A spraying drone's front right leg is a tube that must be joined to the underside of the frame. The tank hangs from the legs, so in flight this joint carries liquid.

Datum: the middle of four M6 threads in the frame's level underside, x outward along the arm, y toward the rear.
- The threads are at x = ±16, y = ±41 mm.
- The leg's axis meets the underside at x = 10, y = 7 mm. Going down, it leans 17.9° outward along x and 1.1° toward +y.
- The tube is 34.9 mm outside, painted, and starts 26 mm below the underside along its axis.
- The same tube is bent round to form the skid and the rear right leg. Its two ends point 48° apart, and the rear one has a socket of its own, also held by four M6 screws.
- Two cross bars carry the tank. They are bolted into tees on this tube, one on each leg.
- Load: allow 550 N downward, applied on the leg's axis 266 mm below the underside.
- The leg must come off for repair.
- Outdoors, wet with chemicals; 20,000 a year.

The odd angle decides the process: a plate and a sleeve that meet at 18° would need a welding jig and machining, while a casting has the angle for free. I die-cast it in A380 with the mould opening along the leg, so the core forms the sleeve, which is then bored to 35.3 mm.

The plate is 6 mm thick and 57 × 98 mm. The load acts about 122 mm from its inner edge, so each of the two outer screws pulls about 550 × 122 / (2 × 42) = 0.8 kN, easy for an M6.

The sleeve runs 98 mm down and holds 72 mm of tube, which stops on a shoulder. Its wall is still 3.7 mm at the mouth. Two M6 cross bolts, 32 mm apart, carry the pull. Taking them out doesn't free the leg while the sockets are on the frame, since the tube's two ends point 48° apart and can't slide out together. For repair, the frame and the tank are propped, and the bolts that hold the two cross bars in the leg's tees are taken out. With the four M6 screws in each plate out as well, the leg comes off sideways with both its sockets; then the cross bolts come out and each socket slides off its end. Thickened flanks give the cross bolts' heads and nuts a seat. The casting is powder-coated against spray.

CAD program (CadQuery, mm):

```python
"""Front right socket. The origin is where the leg's axis meets the frame's underside, and z runs down the leg, so the plate lies aslant."""

import math
import cadquery as cq

CLEAR = {3: 3.4, 4: 4.5, 5: 5.5, 6: 6.6, 8: 9.0, 10: 11.0}


def sin(a):
    return math.sin(math.radians(a))


def cos(a):
    return math.cos(math.radians(a))


def tan(a):
    return math.tan(math.radians(a))


MOTOR_XY = 824
ARM_Z = 708
FRONT_ARM = (-44, 838)  # the right arm's heading, and its length from the root
BEAM_H = 80
FRAME_BOTTOM = ARM_Z - BEAM_H / 2
PORTS = [(-24, 41), (-24, -41), (-56, 41), (-56, -41)]  # the leg socket's screws, from the arm's root
LEG_BORE = 35.32
TRACK = 363
SKID_Z = 22
GEAR_LEAN = 13.8
SOCKET_T = 6
SOCKET_L = 98
SOCKET_D = 43
LEG_TOP, LEG_FOOT = -216, -352  # y where the front leg meets the frame and the skid
LEG_DROP = 26
SOCKET_BOLTS = (48, 80)


def oblong(width, height, r):
    return cq.Sketch().rect(width, height).vertices().fillet(r)


def gear_point(y, z):
    return cq.Vector(TRACK - (z - SKID_Z) * tan(GEAR_LEAN), y, z)


def leg_line():
    """Where a leg's axis meets the frame's underside, and its way down."""
    top = gear_point(LEG_TOP, FRAME_BOTTOM)
    return top, (gear_point(LEG_FOOT, SKID_Z) - top).normalized()


def leg_socket():
    """A sleeve along the leg, under a level plate that is screwed to the corner."""
    # z runs down the leg; y is square to the side frame's plane
    top, down = leg_line()
    gear_normal = cq.Vector(cos(GEAR_LEAN), 0, sin(GEAR_LEAN))
    socket = cq.Location(cq.Plane(top, gear_normal.cross(down), down))

    # the frame's underside at the arm's root, x outward along the arm
    heading, length = FRONT_ARM
    root = cq.Location((MOTOR_XY, -MOTOR_XY, ARM_Z), (0, 0, 1), heading) * cq.Location((-length, 0, 0))
    under = socket.inverse * root * cq.Location((0, 0, -BEAM_H / 2))

    # plate
    middle = under * cq.Location((-37.5, 0, 0))
    drop = SOCKET_T / -down.z
    plate = (
        cq.Workplane("XY")
        .placeSketch(
            oblong(57, 98, 8).moved(middle),
            oblong(56.2, 97.2, 7.6).moved(cq.Location((0, 0, drop)) * middle),
        )
        .loft(ruled=True)
    )

    # sleeve and its ribs
    r, sleeve_l = (SOCKET_D + 3.4) / 2, SOCKET_L + 30
    sleeve = cq.Workplane(
        obj=cq.Solid.makeCone(r, r - sleeve_l * tan(0.8), sleeve_l, cq.Vector(0, 0, -30), cq.Vector(0, 0, 1))
    )
    ribs = (
        cq.Workplane("XY")
        .placeSketch(
            oblong(17, 48, 2).moved(cq.Location((0, 0, -30))),
            oblong(14, 45.2, 2).moved(cq.Location((0, 0, SOCKET_L))),
        )
        .loft(ruled=True)
    )

    # everything above the frame's underside goes
    frame = cq.Workplane("XY").box(400, 400, 100, centered=(True, True, False)).val().moved(under)
    body = plate.union(sleeve).union(ribs).cut(cq.Workplane(obj=frame))

    # bore for the leg, with a lip that stops it
    r = LEG_BORE / 2
    bore = (
        cq.Workplane("XZ")
        .polyline([
            (0, SOCKET_L), (r, SOCKET_L), (r, LEG_DROP), (r - 2.5, LEG_DROP),
            (r - 2.5, LEG_DROP - 2), (r - 1.5, -40), (0, -40),
        ])
        .close()
        .revolve(360, (0, 0, 0), (0, 1, 0))
    )
    body = body.cut(bore)

    # screws to the corner
    r = CLEAR[6] / 2
    ports = cq.Workplane(cq.Plane(under)).pushPoints(PORTS).circle(r).extrude(SOCKET_T + 1, both=True)
    body = body.cut(ports)

    # bolts through the leg; a blind hole ends in the drill's point
    bolt = (
        cq.Workplane("XY", origin=(0, 23, 0))
        .polyline([(0, 0.5), (r, 0.5), (r, -46), (0, -46 - 0.6 * r)])
        .close()
        .revolve(360, (0, 0, 0), (0, 1, 0))
    )
    for s in SOCKET_BOLTS:
        body = body.cut(bolt.translate((0, 0, s)))
    return body


result = leg_socket()
```
